Eight swinging joints on a street sweeper turn on ISO 7379 shoulder screws, 16 × 40 with an 18 mm long M12 end. Each screw stands out from one side of a steel plate 4 or 6 mm thick, and this part anchors it there. The end of the screw's shoulder must seat 8 mm off the plate's face, so that the moving arm clears the plate. The worst joint pushes across the screw with 2 kN, centred on its shoulder, so 28 mm from the plate. The joints see road spray and grit. With 150 machines a year, 1,200 are needed.

A 4 mm plate is far too thin to hold an M12 thread that is loaded sideways, so the thread needs a thick seat joined firmly to the plate. I turn it from S235, which welds well to the plate.

A 28 mm spigot, 12 mm long, drops through a hole in the plate and centres the boss for welding. A 40 mm collar lies on the plate and is 8 mm thick, which sets the stand-off without a spacer. Its 6 mm ledge round the spigot squares the boss to the plate.

Collar and spigot together give 20 mm of thread for the screw's 18. The push makes 2,000 × 28 = 56 N m at the plate. The bored spigot has about 2,080 mm³, so it sees 27 MPa. The M12 thread is cut after welding, so that heat cannot spoil it.

The part in build123d (millimetres):

```python
"""Pivot boss."""

from math import acos, sin, tan
from build123d import *

BOSS_D, BOSS_H, BOSS_SPIGOT = 40, 8, 28


def contour(corners, closed=True):
    """Lines through corners (x, y) or (x, y, radius)."""
    points, legs = [Vector(c[0], c[1]) for c in corners], []
    for k, (c, p) in enumerate(zip(corners, points)):
        if len(c) < 3 or not c[2]:
            legs.append((p, None, p))
            continue
        u, v = (points[k - 1] - p).normalized(), (points[(k + 1) % len(points)] - p).normalized()
        half = acos(u.dot(v)) / 2
        legs.append((p + u * c[2] / tan(half), p + (u + v).normalized() * c[2] * (1 / sin(half) - 1), p + v * c[2] / tan(half)))
    edges = []
    for k, (a, m, b) in enumerate(legs):
        if m is not None:
            edges.append(Edge.make_three_point_arc(a, m, b))
        after = legs[(k + 1) % len(legs)][0]
        if (closed or k < len(legs) - 1) and (after - b).length > 1e-6:
            edges.append(Edge.make_line(b, after))
    return Wire(edges)


def shape(corners):
    """The face inside contour(corners)."""
    face = Face(contour(corners))
    return face if face.normal_at().Z > 0 else -face


def steps(z, *rounds, bore=False, edge=0.5):
    """Corners (radius, z) along a row of (diameter, length) from z upward, with sharp edges broken and shallow reliefs run out."""
    corners, sign = [], -1 if bore else 1
    for k, (d, length) in enumerate(rounds):
        sharp = [not 0 <= n < len(rounds) or sign * (d - rounds[n][0]) > 2 * edge for n in (k - 1, k + 1)]
        runout = [2 * (0 <= n < len(rounds) and 0 < sign * (rounds[n][0] - d) < 2 * edge) for n in (k - 1, k + 1)]
        corners += [(d / 2 - sign * edge, z), (d / 2, z + edge)] if sharp[0] and edge else [(d / 2, z + runout[0])]
        z += length
        corners += [(d / 2, z - edge), (d / 2 - sign * edge, z)] if sharp[1] and edge else [(d / 2, z - runout[1])]
    return corners


def half_section(outside, bore=None):
    """What is revolved about z: the face between two runs of corners, or between one and the axis."""
    return Plane.XZ * shape(outside + (bore[::-1] if bore else [(0, outside[-1][1]), (0, outside[0][1])]))


with BuildPart() as boss:
    revolve(half_section(steps(-12, (BOSS_SPIGOT, 12), (BOSS_D, BOSS_H)), steps(-12, (12, 12 + BOSS_H), bore=True, edge=0)))

result = boss.part
```
